A small motor drives a toy quadcopter's rotor through this pinion. Distances are in mm from the motor's front face, along its shaft.

- Shaft: 1.0 across, 5 long, with a straight knurl that stands up to 1.08. The motor's bearing nose takes up the first 0.5.
- Wheel: acetal, 74 teeth, module 0.3, 20°, profile shift −0.3, face from 2.4 to 4.2. The axes are 12.9 apart, 0.1 off either way.
- The pinion, already on its motor, is pushed through a 5.0 hole.
- Up to 32,000 rpm, dry. A blocked rotor loads it with 3.3 mN m.
- 400,000 a year, pressed on by hand tools.

Twelve teeth follow from the axes: 2 × 12.9 / 0.3 = 86, less the wheel's 74. At 20°, fewer than 17 teeth are undercut at the root unless the profile is shifted by (17 − 12)/17 = 0.29. I shift by 0.3, which also matches the wheel. The tips then measure 4.4 mm across and pass the 5 mm hole.

The material is nylon, because it runs dry against acetal better than acetal on itself, and it is tough enough to let a knurl bite. The bore is 0.99 mm, so the 1.08 mm knurl cuts in and carries the torque. Nearly 1 mm of plastic stands between bore and tooth roots to hold that press. Both ends of the bore are bevelled, so either end can go on first.

The face runs from 1.4 to 4.6 mm. It clears the motor's nose by 0.9 mm and overlaps the wheel on both sides. The teeth are thinned by 0.03 mm for play.

The model, in CadQuery:

```python
"""Pinion. Heights are counted from the floor under the toy: the motor's front face is at 69.8, and its shaft points down."""

import math
import cadquery as cq

MODULE = 0.3
PINION_TEETH = 12
SHIFT = 0.3
DEDENDUM = 1.4
PINION_THINNING = 0.03
PINION_LOW, PINION_FACE, PINION_BORE = 65.2, 3.2, 0.99


def tan(degrees):
    return math.tan(math.radians(degrees))


def polar(radius, degrees):
    return radius * math.cos(math.radians(degrees)), radius * math.sin(math.radians(degrees))


def turned(points):
    """A solid of revolution about an upright axis, from (radius, height) corners."""
    return cq.Workplane("XZ").polyline(points).close().revolve(360, (0, 0), (0, 1))


def gear_outline(plane, teeth, shift, thinning):
    """Involute spur teeth of 20 degrees, the first on +x."""
    pitch = MODULE * teeth / 2
    base, root, tip = pitch * math.cos(math.radians(20)), pitch - MODULE * (DEDENDUM - shift), pitch + MODULE * (1 + shift)

    def involute(r):
        a = math.acos(min(base / r, 1))
        return math.degrees(math.tan(a) - a)

    def half(r):
        return math.degrees((MODULE * (math.pi / 2 + 2 * shift * tan(20)) - thinning) / (2 * pitch)) + involute(pitch) - involute(r)

    radii = [root, (max(root, base) + tip) / 2, tip]
    outline = plane
    for k in range(teeth):
        middle = k * 360 / teeth
        rising = [polar(r, middle - half(r)) for r in radii]
        falling = [polar(r, middle + half(r)) for r in reversed(radii)]
        outline = outline.moveTo(*rising[0]) if k == 0 else outline.lineTo(*rising[0])
        outline = outline.threePointArc(*rising[1:]).lineTo(*falling[0]).threePointArc(*falling[1:])
    return outline.close()


def led_in_bore(diameter, low, top, lead=0.2):
    r = diameter / 2
    return turned([(0, low), (r + lead, low), (r, low + lead), (r, top - lead), (r + lead, top), (0, top)])


pinion = (
    gear_outline(cq.Workplane("XY", origin=(0, 0, PINION_LOW)), PINION_TEETH, SHIFT, PINION_THINNING)
    .extrude(PINION_FACE)
    .cut(led_in_bore(PINION_BORE, PINION_LOW, PINION_LOW + PINION_FACE, 0.12))
)

result = pinion
```
